This plate carries the turning head of a desktop camera robot and the servo that turns it. Datum: the plate's centre, y to the rear.

- Below: four posts, 6 mm across with M3 threads, on a 55 mm square.
- A servo module lies against the underside. Its body, 20 mm in x and 40.4 mm in y, passes up through the plate.
- Screw heads 5.7 mm across and 1.7 mm high stand on the module at (±5, ±24.75), with a low rib between the two at each end.
- The module offers M2 threads at x ±13, y -16, 0 and 16.
- The servo can twist with 0.85 N m when blocked; the head weighs 0.2 kg.
- A flat lead of three 1.2 mm wires must be anchored at the rear edge, left of the middle.
- Visible, black, dry rooms. 20 a year, at low cost.

A flat plate with one large opening is a job for a CNC router. I take 3 mm black ABS, because it needs only deburring, where aluminium would need anodising. It must not go on a laser, which melts its edges and gives off poisonous fumes, hydrogen cyanide among them. A 2 mm cutter rounds the inside corners to 1 mm; those of the opening still clear the servo's corners by 0.29 mm, and the cable tie still passes its slot.

The plate is 63 mm square, which leaves 4 mm from each post hole's centre to the edge. The opening combines two shapes. A 21 x 41.4 mm rectangle clears the servo by 0.5 mm all round. A 16.4 x 55.9 mm slot with 3.2 mm corners clears the screw heads by 0.35 mm. The slot leaves only 3.55 mm of plate at front and rear, but the metal module is screwed on at both sides of the opening and ties them together.

Six 2.4 mm holes take the module's screws. At 0.85 N m the outer ones see 850 × 20.6 / 2038 = 8.6 N, or 1.4 MPa on the plastic. A 4 x 3 mm slot, 3.5 mm in from the rear edge, lets a small cable tie hold the lead.

The part in CadQuery (millimetres):

```python
"""Pan deck."""

import cadquery as cq

ABS_T = 3
M2_CLEAR, M3_CLEAR = 2.4, 3.4
POST_PITCH = 55
DECK_W, DECK_R = 63, 4
HEAD_CLEAR = 6.4
DECK_TIE_X, DECK_TIE_WEB = -15.5, 3.5  # the tilt lead is tied to the rear edge
SERVO_L, SERVO_W = 40.4, 20
SERVO_AX = 10.1
SERVO_HOLES = (49.5, 10)
SERVO_PLAY = 0.5
SERVO_MID = SERVO_AX - SERVO_L / 2
RAIL_Y, RAIL_PITCH = 13, 8
RAIL_HOLES = [(SERVO_MID + i * RAIL_PITCH, j * RAIL_Y) for j in (-1, 1) for i in range(-2, 3)]
DECK_BOLTS = RAIL_HOLES[0:5:2] + RAIL_HOLES[5::2]
TIE_SLOT = (4, 2)

# room for the ears' ribs and screws
ear_room = (
    cq.Workplane("XY")
    .box(SERVO_HOLES[1] + HEAD_CLEAR, SERVO_HOLES[0] + HEAD_CLEAR, ABS_T, centered=(True, True, False))
    .edges("|Z")
    .fillet(HEAD_CLEAR / 2)
)

# slot for the tilt lead's tie
tie_slot = (
    cq.Workplane("XY")
    .box(TIE_SLOT[0], ABS_T, ABS_T, centered=(True, True, False))
    .edges("|Z")
    .fillet(0.5)
    .translate((DECK_TIE_X, DECK_W / 2 - DECK_TIE_WEB - ABS_T / 2, 0))
)

deck = (
    cq.Workplane("XY")
    .box(DECK_W, DECK_W, ABS_T, centered=(True, True, False))
    .edges("|Z")
    .fillet(DECK_R)
    .faces(">Z")
    .workplane(origin=(0, 0, 0))
    .rect(SERVO_W + 2 * SERVO_PLAY, SERVO_L + 2 * SERVO_PLAY)
    .cutThruAll()
    .cut(ear_room)
    .faces(">Z")
    .workplane(origin=(0, 0, 0))
    .rarray(POST_PITCH, POST_PITCH, 2, 2)
    .hole(M3_CLEAR)
    .faces(">Z")
    .workplane(origin=(0, 0, 0))
    .pushPoints([(y, x - SERVO_MID) for x, y in DECK_BOLTS])
    .hole(M2_CLEAR)
    .cut(tie_slot)
)

result = deck
```
